Inside a glass sphere of 202 mm inner radius, a seismic sensor must stand on the curved floor and feel every motion of the glass. We need the piece between them, 50 a year. The sensor's case has a flat foot 178 mm across, which lies 164 mm below the sphere's centre, with four 5.5 mm holes on an 83 mm radius. Below the foot a round sump, 114 mm across, goes on down for another 19 mm and should centre the case. The sensor weighs about 4.8 kg and may see 5 g on deck. At full depth the glass shrinks by about 0.6% in all directions, and must not be loaded at points. It is dry in there.

A ring fills the wedge between the flat foot and the round glass. It is turned from thick 6061 tube, light and stiff, and anodised.

Its underside is cut to a 200 mm radius, which leaves an even 2 mm for an elastic adhesive bed. At the ring's 92 mm rim the glass draws in by 92 × 0.6%, about half a millimetre, and the bed takes that up. The bonded area is over 15,000 mm², so the 280 N of sensor and ring at 5 g is hardly 0.02 MPa.

The ring is 13.6 mm high at the rim and 26.8 mm near the bore. A flat land 3 mm wide replaces what would be a sharp inner edge. The 114.1 mm bore centres the sump with 0.05 mm of play all round. Four blind M5 holes, threaded 10 mm deep, still leave about 4 mm of metal over the bed.

The part in CadQuery (millimetres):

```python
"""Sensor seat. The origin is the middle of its top face, where the case's foot stands, 164 mm below the sphere's centre; z points up."""

from math import sqrt
import cadquery as cq

PITCH = {3: 0.5, 4: 0.7, 5: 0.8, 6: 1, 8: 1.25, 10: 1.5, 12: 1.75}
LEAD_IN, THREAD_DEPTH, DRILL_POINT = 0.5, 10, 0.3  # a drill's cone, as a part of its diameter
EQUATOR = 285
GLASS_IN = 202
GIMBAL_Z = EQUATOR - 78
SUMP_OUT = 57
CASE_FOOT_Z = -86
CASE_SCREW_R = 83
CASE_SCREWS = 4
CASE_SCREW_AZIMUTH = 45
SEAT_R, SEAT_PLAY, SEAT_LAND, BOND = 92, 0.05, 3, 2  # the bed takes up the 0.6 mm that the glass draws in at full depth
SEAT_TOP = GIMBAL_Z + CASE_FOOT_Z - EQUATOR


def drilled(d, depth):
    """How deep the point of the tap drill goes under a thread: three pitches further, and its cone."""
    return round(depth + 3 * PITCH[d] + DRILL_POINT * (d - PITCH[d]), 2)


def tapped(d, depth):
    """A blind tapped hole down from z = 0."""
    core, floor = (d - PITCH[d]) / 2, depth + 3 * PITCH[d]
    return (
        cq.Workplane("XZ")
        .polyline([(0, 0), (d / 2, 0), (d / 2, -depth), (core, -depth), (core, -floor), (0, -drilled(d, depth))])
        .close()
        .revolve(360, (0, 0), (0, 1))
    )


SEAT_IN = SUMP_OUT + SEAT_PLAY


def seat_under(r):
    """The height of the face that is bedded on the glass."""
    return -SEAT_TOP - sqrt((GLASS_IN - BOND) ** 2 - r ** 2)


land, middle, rim = [(r, seat_under(r)) for r in (SEAT_IN + SEAT_LAND, (SEAT_IN + SEAT_LAND + SEAT_R) / 2, SEAT_R)]
hole = tapped(5, THREAD_DEPTH).val()
holes = (
    cq.Workplane("XY")
    .polarArray(CASE_SCREW_R, CASE_SCREW_AZIMUTH, 360, CASE_SCREWS)
    .eachpoint(lambda loc: hole.moved(loc))
)
seat = (
    cq.Workplane("XZ")
    .moveTo(*land)
    .threePointArc(middle, rim)
    .lineTo(SEAT_R, -LEAD_IN)
    .lineTo(SEAT_R - LEAD_IN, 0)
    .lineTo(SEAT_IN + 1, 0)
    .lineTo(SEAT_IN, -1)
    .lineTo(SEAT_IN, land[1])
    .close()
    .revolve(360, (0, 0), (0, 1))
    .cut(holes)
)

result = seat
```
